- Seals the flat face of a port door to the flat door of a wafer pod, so that dust on the pod's door stays trapped between them.
- The port door has a stepped groove, centred on its face. The wide step is 5 across and 1 deep, with its outer edge 366 x 308.
- Along the step's inner side a slot, 2 across, goes down to 3 from the face. The slot's middle line is 358 x 300 with 17 corner radii.
- The pod's door closes until it lies flush on the face, and may spend at most 30 N on the seal.
- It must touch while the doors are still 1 mm apart.
- Wiped with alcohol and water; changed yearly, without glue.
- 400 a year.

A solid cord squeezed flat over 1.3 m of length would take far more than 30 N, so the seal is a thin lip that bends. It is about 0.5 mm thick, leans outward at 45° and stands 1.3 proud of the face. The pod's door lays it down into the 1 mm step. I estimate 20 N for the whole ring, still to be tested. The free tip ends 0.95 inside the groove's outer edge, which leaves room for it to spread as it folds.

The foot is 2.3 wide in the 2 mm slot. The squeeze holds it without glue, and it pulls out for the yearly change. It is only 1.7 deep, though the slot has 2, because rubber keeps its volume: 2.3 x 1.7 = 3.9 mm² just fill the slot's 4 mm², and the lip stands 1.3 proud as meant. A foot 2 deep has 2.3 x 2 = 4.6 mm². It would swell about 0.3 out of the slot, and the lip would stand 1.6 proud and take about 20 x 1.6 / 1.3 = 25 N.

FKM stands the alcohol. The ring is pressed in one piece, so there is no joint to leak. The mould's core forms the lip's whole sealing side, which keeps the parting line's flash off it.

The part in CadQuery (millimetres):

```python
"""Face seal. Its foot is squeezed into the slot. The thin lip leans outward, and the pod's door lays it into the groove with about 20 N."""

import cadquery as cq

SEAL_W, SEAL_H, SEAL_R, SEAL_GROOVE, SEAL_PROUD = 361, 303, 18.5, 5, 1.3
SEAL_RELIEF, SEAL_SLOT, SEAL_FOOT, SEAL_FOOT_DEPTH, SEAL_LIP, SEAL_TIP = 1, 2, 2.3, 1.7, 0.7, 0.3
SEAL_INSET = (SEAL_GROOVE - SEAL_SLOT) / 2


def seal_line(inset=0):
    """Width, height and radius of a line that lies so far inside the middle of the seal's groove."""
    return SEAL_W - 2 * inset, SEAL_H - 2 * inset, SEAL_R - inset


x, rise = SEAL_FOOT / 2, SEAL_RELIEF + SEAL_PROUD
foot = SEAL_RELIEF + SEAL_FOOT_DEPTH  # short of the slot's floor: squeezed to the slot's width, the foot grows deeper and fills it
tip = x - SEAL_LIP + rise + SEAL_TIP
lip = [(x - SEAL_LIP, SEAL_RELIEF), (tip - SEAL_TIP, -SEAL_PROUD), (tip, -SEAL_PROUD), (tip, SEAL_RELIEF + x - tip), (x, SEAL_RELIEF)]
width, height, radius = seal_line(SEAL_INSET)
ring = (
    cq.Workplane("XZ")
    .moveTo(width / 2, 0)
    .vLineTo(height / 2 - radius)
    .tangentArcPoint((-radius, radius))
    .hLineTo(radius - width / 2)
    .tangentArcPoint((-radius, -radius))
    .vLineTo(radius - height / 2)
    .tangentArcPoint((radius, -radius))
    .hLineTo(width / 2 - radius)
    .tangentArcPoint((radius, radius))
    .close()
)
seal = (
    cq.Workplane("XY", origin=(width / 2, 0, 0))
    .polyline([(-x, foot), (-x, SEAL_RELIEF), *lip, (x, foot)])
    .close()
    .sweep(ring)
)

result = seal
```
